Behind a small flap in a machine's front panel sits the isolator for one cabinet's 380 V supply. This part carries the isolator and closes the space behind the flap, so that nobody who opens it can reach the live gear. Positions count from the flap's centre, depths from the panel's front face.

- The panel is 2 mm steel, with an opening 178 mm wide and 134 mm high.
- The isolator snaps into a cut-out 72 mm wide and 45 mm high in 2 mm sheet, centred 26 mm below the flap's centre. Its terminals are on its back.
- The flap's pull reaches 19 mm deep.
- The flap's hinge arms, fixed to the panel, reach 86 mm below centre and 14 mm deep, and must lie inside the enclosed space.
- A fan begins 96 mm below centre.
- A frame post, 25 mm deep, crosses behind the left edge of the opening.
- Indoor use, dry, 30 a year.

Depth is the tightest size. The flap's pull reaches 19 mm behind the panel's face, and the frame post begins at 25 mm. A tray 22 mm deep, set against the back of the 2 mm panel, has its floor between 22 and 24 mm. That leaves 3 mm to the pull and 1 mm to the post.

The height of 186 mm comes from the hinges and the fan. The lower wall lies between 91 and 93 mm below the centre, 5 mm beyond the hinge arms and 3 mm short of the fan. The width of 200 mm puts the side walls 9 mm outside the opening, where they meet the panel's back and can be welded to it.

The floor has one cut-out, 72 x 45 mm, for the isolator, whose terminals stay behind the sheet. The four folded walls leave slits of about 3 mm at the corners, too narrow for a finger.

2 mm DC01 suits the isolator's clips and welds to the steel panel. Laser cutting and folding need no dedicated tool for 30 a year. It is powder coated after welding.

CAD program (OpenSCAD, mm):

```openscad
// Flap pocket. It shuts the flap's opening off from the mains gear, and carries the cabinet's isolator.
// The origin is in line with the flap's centre, on the floor's rear face, 24 mm behind the panel's front face.
// y points down and z into the cabinet; the walls run toward the panel.

$fn = 96;

SHEET = 2;
DOOR_DEEP = 22;
FLAP_POCKET = [200, 186, DOOR_DEEP];  // behind the flap
ISOLATOR = [72, 45];
ISOLATOR_DROP = 26;
eps = 0.01;

function arc(centre, r, from, to, steps = $fn / 4) =
    [for (i = [0 : steps])
        let (angle = from + (to - from) * i / steps)
        centre + r * [cos(angle), sin(angle)]];

// Section across the sheet, with an edge folded down at each end
module profile(span, deep, t) {
    a = span / 2;
    left = [2 * t - a, -2 * t];
    right = [a - 2 * t, -2 * t];
    polygon(concat(
        arc(left, 2 * t, 180, 90),
        arc(right, 2 * t, 90, 0),
        [[a, -deep], [a - t, -deep]],
        arc(right, t, 0, 90),
        arc(left, t, 90, 180),
        [[t - a, -deep], [-a, -deep]]
    ));
}

// Sheet with its face on z = 0 and four edges folded down, inside radius t
module tray(size, t = SHEET) {
    // sketched in x and z
    rotate([90, 0, 0])
        linear_extrude(size[1] - 4 * t, center = true)
            profile(size[0], size[2], t);
    // sketched in y and z
    rotate([90, 0, 90])
        linear_extrude(size[0] - 4 * t, center = true)
            profile(size[1], size[2], t);
}

module opening(size) {
    translate([0, 0, -SHEET - eps])
        linear_extrude(SHEET + 2 * eps)
            square(size, center = true);
}

difference() {
    tray(FLAP_POCKET);
    translate([0, ISOLATOR_DROP, 0])
        opening(ISOLATOR);
}
```
